A waterproof RC steering servo needs a cover for its gear end that also hangs it in the car, 100,000 a year. In mm, with z from the servo's underside and x from the middle of its 40.1 x 20.1 footprint, it meets case and gasket at z 24.4, four 2 mm screws at 35.6 x 15.6 that reach z 29.2, and the chassis at z 26.6, with 4.5 holes on 48.5 x 10. It takes 1.5 pins at x -1 (to z 36.8, 68 N) and x -10 (to z 37.4); at x 10.1 an 8.83 bushing, 1.45 deep from z 36.05, then a 5.8 x 1 O-ring on the 6.0 shaft, with the arm from z 39.4; gears reach z 35.8, the one at x -1 cupped 9.4 wide and 1.8 deep, and the output's 2.6 wide lug, radius 7 at z 32.5 to 34.8, stops at ±95 degrees under 0.58 N m.

One moulding in PA6-GF30 combines lid, bearing plate and mount. It draws straight off: walls have 0.5 degree of draft, and the five grooves in the sloping nose release upward. Under the tabs, though, the mould draws downward, and there end walls that widened toward the seam would catch by 0.02 mm each. So they lean the other way, from 40.1 mm over both at z 24.4 to 40.14 mm at z 26.6. The stop ribs have 0.5 degree too, and run up into the roof, as a slit above them would hold the core.

The middle pin's load decides its boss. A socket starting at the gear's top would be short, so the boss reaches 1.65 mm into the gear's cup, and the seat bears 68 / (1.5 x 2.2) = 21 MPa. Sockets are 0.015 mm under the pins.

The bushing's seat is 8.8 mm, for a press fit. Above it a 7.5 mm gland leaves the 1 mm O-ring 0.75 mm, a squeeze of 25 per cent. Two ribs 1.8 mm thick stop the lug; at 5.75 mm mean radius they take 101 N.

The screws reach 4.8 mm into 1.7 mm pilots. The tabs are 2.4 mm thick, each with a wedge rib between its holes and a 0.5 mm cove at its root.

CAD program (CadQuery, mm):

```python
"""Top cover."""

import math
import cadquery as cq

LENGTH, WIDTH, HEIGHT = 40.1, 20.1, 39.4
CORNER_R, EDGE_R = 1.0, 0.3
WALL, DRAFT, ROOT_R, LEAD_IN, FINE_LEAD_IN = 1.25, 0.5, 0.4, 0.3, 0.15
UPPER_SEAM = 24.4
END_X = (LENGTH - WIDTH) / 2  # centre of each eight-sided end of the room
NOSE_Z, NOSE_ANGLE, SHOULDER_Z, PLATEAU_Z = 32.0, 44, 37.3, 38.3
FACET_FOOT_Z, FACET_NOSE_X, FACET_NOSE_Y = 31.7, -14.5, 6.9
REAR_FOOT_Z, REAR_FACET_Y, REAR_BEVEL = 32.8, 6.0, 1.6
PLATEAU_R, PLATEAU_NOSE_Y, PLATEAU_DRAFT = 8.0, 6.9, 20
BOSS_FOOT_D, BOSS_FOOT_H, BOSS_TOP_D, SHAFT_HOLE_D = 11.8, 0.4, 10.9, 6.3
LABEL_X, LABEL_L, LABEL_W, LABEL_R, LABEL_DEPTH = -4.35, 15.9, 10.7, 0.6, 0.2
GROOVE_W, GROOVE_R, GROOVE_PITCH, GROOVE_DEPTH, GROOVE_START, GROOVE_EDGE_R = 1.1, 0.45, 1.85, 0.7, 0.7, 0.1
GROOVE_LENGTHS = (4.1, 5.1, 4.2, 3.5, 3.8)  # in plan, from -y to +y
TAB_SPAN, TAB_W, TAB_Z, TAB_T, TAB_R = 54.0, 18.4, 26.6, 2.4, 1.5
MOUNT_L, MOUNT_W, MOUNT_D, THROAT_W = 48.5, 10.0, 4.5, 2.7
TAB_RIB_W, TAB_RIB_H, TAB_RIB_L, TAB_EDGE_R, TAB_ROOT_R = 1.0, 1.4, 6.5, 0.15, 0.5
SEAL_HALF = 9.12
GLAND_W = 0.78
GLAND_ABOVE = 0.4
OCTAGON_CORE = 7.4
SCREW_L, SCREW_W = 35.6, 15.6
CASE_PILOT_D, CASE_PILOT_DEPTH = 1.7, 7.2
PIN_GRIP = 0.015
HEADROOM = 0.15
STAGE_GAP = 0.25
MESH_1_MODULE, MESH_1_PINION, MESH_1_WHEEL = 0.3, 8, 52
MESH_4_MODULE, MESH_4_PINION, MESH_4_WHEEL = 0.6, 10, 27
OUTPUT_X = 10.1
MIDDLE_X = OUTPUT_X - MESH_4_MODULE * (MESH_4_PINION + MESH_4_WHEEL) / 2
MOTOR_X = MIDDLE_X - MESH_1_MODULE * (MESH_1_PINION + MESH_1_WHEEL) / 2
PIN_D, MIDDLE_PIN_L, NOSE_PIN_L, NOSE_PIN_Z, PIN_BOSS_D, NOSE_BOSS_D = 1.5, 13.8, 9.8, 27.6, 3.8, 3.1
WHEEL_1_W, WHEEL_2_W, WHEEL_3_W, WHEEL_4_W = 0.9, 1.45, 3.1, 4.9
WHEEL_4_RELIEF = 0.1
GEAR_1_Z = 24.7
GEAR_2_Z = GEAR_1_Z + WHEEL_1_W + STAGE_GAP
GEAR_3_Z = GEAR_2_Z + WHEEL_2_W + STAGE_GAP
WHEEL_3_Z = GEAR_3_Z + WHEEL_4_W + STAGE_GAP
TRAIN_TOP = WHEEL_3_Z + WHEEL_3_W
ROOF_Z = TRAIN_TOP + STAGE_GAP
CUP_DEPTH = 1.8
BUSH_D = 8.8
BUSH_L = 1.45
SHAFT_GLAND_D = 7.5
SHAFT_GLAND_H = 1.25
LUG_W, LUG_H = 2.6, 2.3
TRAVEL = 95
STOP_R, STOP_T, STOP_Z = 4.5, 1.8, 32.8
DECK_T = 1.4
DECK_Z = UPPER_SEAM - DECK_T
RIB_T = 1.0


def level(z, x=0, y=0):
    return cq.Workplane("XY", origin=(x, y, z))


def rounded_rect(length, width, radius):
    return cq.Sketch().rect(length, width).vertices().fillet(radius)


def octagon(half, nose_x=-END_X, rear_x=END_X):
    """Plan of the sealed room and of all that runs round it: half is the half width, the others are the centres of its ends."""
    short = half * math.tan(math.radians(22.5))
    upper = [(rear_x + half, short), (rear_x + short, half), (nose_x - short, half), (nose_x - half, short)]
    corners = upper + [(x, -y) for x, y in reversed(upper)]
    return cq.Sketch().polygon(corners + corners[:1]).vertices().fillet(half - OCTAGON_CORE)


def turned(*corners):
    """Round feature about z, from the (radius, z) corners of its half section."""
    return cq.Workplane("XZ").polyline(corners).close().revolve(360, (0, 0, 0), (0, 1, 0))


def bore(diameter, mouth, floor, lead_in=LEAD_IN):
    """Round hole from z = mouth up to z = floor, with a lead-in at its mouth."""
    r = diameter / 2
    return turned((0, mouth), (r + lead_in, mouth), (r, mouth + lead_in), (r, floor), (0, floor))


def facet(a, b, c):
    """The plane through three points, facing up and out."""
    a, b, c = cq.Vector(*a), cq.Vector(*b), cq.Vector(*c)
    normal = (b - a).cross(c - a)
    return cq.Plane(a, b - a, normal if normal.z > 0 else normal * -1)


def beyond(plane, offset=0):
    """All that lies on the outer side of a plane, once that is moved along its normal by the offset."""
    return cq.Workplane(plane).workplane(offset=offset).rect(200, 200).extrude(100)


NOSE = cq.Plane(
    cq.Vector(-LENGTH / 2, 0, NOSE_Z),
    cq.Vector(0, 1, 0),
    cq.Vector(-math.sin(math.radians(NOSE_ANGLE)), 0, math.cos(math.radians(NOSE_ANGLE))),
)
FACETS = [cq.Plane(cq.Vector(LENGTH / 2 - REAR_BEVEL, 0, SHOULDER_Z), cq.Vector(0, 1, 0), cq.Vector(1, 0, 1))]
for hand in (-1, 1):
    apex = (OUTPUT_X, hand * WIDTH / 2, SHOULDER_Z)
    FACETS.append(facet(apex, (-LENGTH / 2, hand * WIDTH / 2, FACET_FOOT_Z), (FACET_NOSE_X, hand * FACET_NOSE_Y, SHOULDER_Z)))
    FACETS.append(facet(apex, (LENGTH / 2, hand * WIDTH / 2, REAR_FOOT_Z), (LENGTH / 2 - REAR_BEVEL, hand * REAR_FACET_Y, SHOULDER_Z)))
SCREWS = [(sx * SCREW_L / 2, sy * SCREW_W / 2) for sx in (-1, 1) for sy in (-1, 1)]
LIP_HALF = SEAL_HALF - GLAND_W / 2


def gland(seam, height):
    """Room for a gasket, from the seam up or down by that height."""
    lip = level(seam).placeSketch(octagon(LIP_HALF)).extrude(height)
    return level(seam).placeSketch(octagon(LIP_HALF + GLAND_W)).extrude(height).cut(lip)


def case_room(half, mouth, floor, **ends):
    """Drafted eight-sided room from z = mouth up to z = floor, with its floor's edges rounded."""
    return (
        level(mouth)
        .placeSketch(octagon(half, **ends))
        .extrude(floor - mouth, taper=DRAFT)
        .faces(">Z")
        .edges()
        .fillet(ROOT_R)
    )


def plateau_plan(z):
    """Outline of the raised label face at height z: round about the output, narrowing toward the nose."""
    grown = (SHOULDER_Z - z) * math.tan(math.radians(PLATEAU_DRAFT))
    lean = math.asin((PLATEAU_R - PLATEAU_NOSE_Y) / (OUTPUT_X + LENGTH / 2))
    r, run = PLATEAU_R + grown, OUTPUT_X + LENGTH / 2
    touch_x, touch_y = OUTPUT_X - r * math.sin(lean), r * math.cos(lean)
    front_x, front_y = touch_x - run * math.cos(lean), touch_y - run * math.sin(lean)
    return (
        level(z)
        .moveTo(touch_x, touch_y)
        .lineTo(front_x, front_y)
        .lineTo(front_x, -front_y)
        .lineTo(touch_x, -touch_y)
        .threePointArc((OUTPUT_X + r, 0), (touch_x, touch_y))
        .close()
        .val()
    )


def gear_room():
    """What is hollow in the top cover, before its bosses and stops."""
    length = OUTPUT_X - MOTOR_X - BUSH_D / 4
    pocket = (
        level(ROOF_Z, MOTOR_X + length / 2)
        .placeSketch(rounded_rect(length, LABEL_W, 1.5))
        .extrude(PLATEAU_Z - LABEL_DEPTH - WALL - ROOF_Z)
    )
    room = case_room(WIDTH / 2 - WALL, UPPER_SEAM, ROOF_Z, rear_x=END_X + WHEEL_4_RELIEF).union(pocket)
    room = room.faces(">Z").edges().fillet(ROOT_R)
    for plane in FACETS:
        room = room.cut(beyond(plane, -WALL))
    return room.cut(beyond(NOSE, -WALL - GROOVE_DEPTH / 2))


def nose_grooves():
    """Five blind grooves that release upward, their floors parallel to the nose."""
    grooves = cq.Workplane("XY")
    for k, length in enumerate(GROOVE_LENGTHS):
        grooves = grooves.add(
            level(NOSE_Z - 1, -LENGTH / 2 + GROOVE_START + length / 2, (k - 2) * GROOVE_PITCH)
            .placeSketch(rounded_rect(length, GROOVE_W, GROOVE_R))
            .extrude(HEIGHT - NOSE_Z)
        )
    return grooves.combine().intersect(beyond(NOSE, -GROOVE_DEPTH))


def mounting_tabs():
    """Both tabs, each with two open holes, a cove at its root and a rounded wedge rib, and the end walls below them."""
    top, tip, root = TAB_Z + TAB_T, LENGTH / 2 + TAB_RIB_L, LENGTH / 2 - 0.2
    wall = LENGTH / 2 - (top - UPPER_SEAM) * math.tan(math.radians(DRAFT))
    foot = LENGTH / 2 + (TAB_Z - UPPER_SEAM) * math.tan(math.radians(DRAFT))
    ribs = (
        cq.Workplane("XZ")
        .polyline([(-tip, TAB_Z + TAB_T / 2), (tip, TAB_Z + TAB_T / 2), (tip, top - TAB_EDGE_R / 2), (root, top + TAB_RIB_H),
                   (-root, top + TAB_RIB_H), (-tip, top - TAB_EDGE_R / 2)])
        .close()
        .extrude(TAB_RIB_W / 2, both=True)
        .edges("not |Y")
        .filter(lambda e: e.Center().z > top)
        .fillet(EDGE_R)
    )
    holes = level(TAB_Z).rarray(MOUNT_L, MOUNT_W, 2, 2).circle(MOUNT_D / 2).extrude(TAB_T)
    throats = level(TAB_Z).rarray(TAB_SPAN, MOUNT_W, 2, 2).rect(TAB_SPAN - MOUNT_L, THROAT_W).extrude(TAB_T)
    tabs = (
        level(TAB_Z)
        .placeSketch(rounded_rect(TAB_SPAN, TAB_W, TAB_R))
        .extrude(TAB_T)
        .cut(holes)
        .cut(throats)
        .edges("|Z")
        .filter(lambda e: abs(abs(abs(e.Center().y) - MOUNT_W / 2) - THROAT_W / 2) < 0.01)
        .fillet(EDGE_R)
        .faces(">Z")
        .edges()
        .fillet(TAB_EDGE_R)
    )
    mid = TAB_ROOT_R * (1 - math.sqrt(0.5))
    coves = (
        cq.Workplane("XZ")
        .moveTo(-wall - TAB_ROOT_R, top)
        .lineTo(wall + TAB_ROOT_R, top)
        .threePointArc((wall + mid, top + mid), (wall, top + TAB_ROOT_R))
        .lineTo(-wall, top + TAB_ROOT_R)
        .threePointArc((-wall - mid, top + mid), (-wall - TAB_ROOT_R, top))
        .close()
        .extrude(TAB_W / 2 - EDGE_R, both=True)
    )
    # Below the tabs the mould draws downward, so the end walls widen from the seam up
    end_walls = (
        cq.Workplane("XZ")
        .polyline([(-LENGTH / 2, UPPER_SEAM), (LENGTH / 2, UPPER_SEAM), (foot, TAB_Z), (-foot, TAB_Z)])
        .close()
        .extrude(TAB_W / 2, both=True)
    )
    return tabs.union(coves).union(ribs).union(end_walls)


gland_z = ROOF_Z + BUSH_L
# place, diameter and mouth of each pin's boss, the pin's end, and the socket's lead-in
pin_seats = [
    (MIDDLE_X, PIN_BOSS_D, TRAIN_TOP - CUP_DEPTH + HEADROOM, DECK_Z + MIDDLE_PIN_L, LEAD_IN),
    (MOTOR_X, NOSE_BOSS_D, TRAIN_TOP + HEADROOM, NOSE_PIN_Z + NOSE_PIN_L, FINE_LEAD_IN),
]

# Faceted body with the raised label face
cover = (
    level(UPPER_SEAM)
    .placeSketch(rounded_rect(LENGTH, WIDTH, CORNER_R))
    .extrude(SHOULDER_Z - UPPER_SEAM, taper=DRAFT)
)
for plane in FACETS:
    cover = cover.cut(beyond(plane))
plateau = cq.Solid.makeLoft([plateau_plan(SHOULDER_Z - 1), plateau_plan(PLATEAU_Z)])
cover = cover.union(cq.Workplane(obj=plateau)).cut(beyond(NOSE))
cover = (
    cover.edges()
    .filter(lambda e: e.geomType() != "BEZIER" and min(v.Z for v in e.Vertices()) > NOSE_Z - 1)
    .fillet(EDGE_R)
)

# Output boss
rim = turned((0, PLATEAU_Z), (BOSS_FOOT_D / 2, PLATEAU_Z), (BOSS_FOOT_D / 2, PLATEAU_Z + BOSS_FOOT_H), (BOSS_TOP_D / 2, HEIGHT), (0, HEIGHT))
cover = cover.union(rim.translate((OUTPUT_X, 0, 0))).union(mounting_tabs())

# Label recess and nose grooves
label = level(PLATEAU_Z, LABEL_X).placeSketch(rounded_rect(LABEL_L, LABEL_W, LABEL_R)).extrude(-LABEL_DEPTH)
cover = cover.cut(label).cut(nose_grooves())
nose = max(cover.faces(cq.selectors.ParallelDirSelector(NOSE.zDir)).vals(), key=lambda f: f.Area())
cover = cover.newObject([edge for rim in nose.innerWires() for edge in rim.Edges()]).fillet(GROOVE_EDGE_R)

# Gear room, with bosses for the pins and the bushing
cover = cover.cut(gear_room()).cut(gland(UPPER_SEAM, GLAND_ABOVE))
cover = cover.union(level(ROOF_Z, OUTPUT_X).circle(BUSH_D / 2 + WALL).extrude(SHOULDER_Z - ROOF_Z))
cover = cover.union(level(ROOF_Z, (MOTOR_X + OUTPUT_X) / 2).rect(OUTPUT_X - MOTOR_X, RIB_T).extrude(SHOULDER_Z - ROOF_Z))
for x, diameter, mouth, _, _ in pin_seats:
    cover = cover.union(level(mouth, x).circle(diameter / 2).extrude(SHOULDER_Z - mouth))

# Two stop ribs for the lug of the output gear, from within the roof down; they are to size at the lug's top, which meets them first
stop_top = PLATEAU_Z - WALL
grown = (stop_top - GEAR_3_Z - WHEEL_4_W - LUG_H) * math.tan(math.radians(DRAFT))
stop_l = WIDTH / 2 - WALL / 2 - STOP_R
for hand in (-1, 1):
    stop = (
        level(stop_top, STOP_R + stop_l / 2, hand * (LUG_W + STOP_T) / 2)
        .rect(stop_l, STOP_T + 2 * grown)
        .extrude(STOP_Z - stop_top, taper=DRAFT)
        .rotate((0, 0, 0), (0, 0, 1), hand * TRAVEL)
        .translate((OUTPUT_X, 0, 0))
    )
    cover = cover.union(stop)

# Bushing seat, seal gland, shaft hole, pin sockets and screw pilots
cover = cover.cut(bore(BUSH_D, ROOF_Z, gland_z, FINE_LEAD_IN).translate((OUTPUT_X, 0, 0)))
cover = cover.cut(bore(SHAFT_GLAND_D, gland_z, gland_z + SHAFT_GLAND_H, FINE_LEAD_IN).translate((OUTPUT_X, 0, 0)))
cover = cover.cut(level(0, OUTPUT_X).circle(SHAFT_HOLE_D / 2).extrude(HEIGHT + 1))
for x, _, mouth, pin_end, lead_in in pin_seats:
    cover = cover.cut(bore(PIN_D - PIN_GRIP, mouth, pin_end + HEADROOM, lead_in).translate((x, 0, 0)))
for x, y in SCREWS:
    cover = cover.cut(bore(CASE_PILOT_D, UPPER_SEAM, UPPER_SEAM + CASE_PILOT_DEPTH).translate((x, y, 0)))

result = cover
```
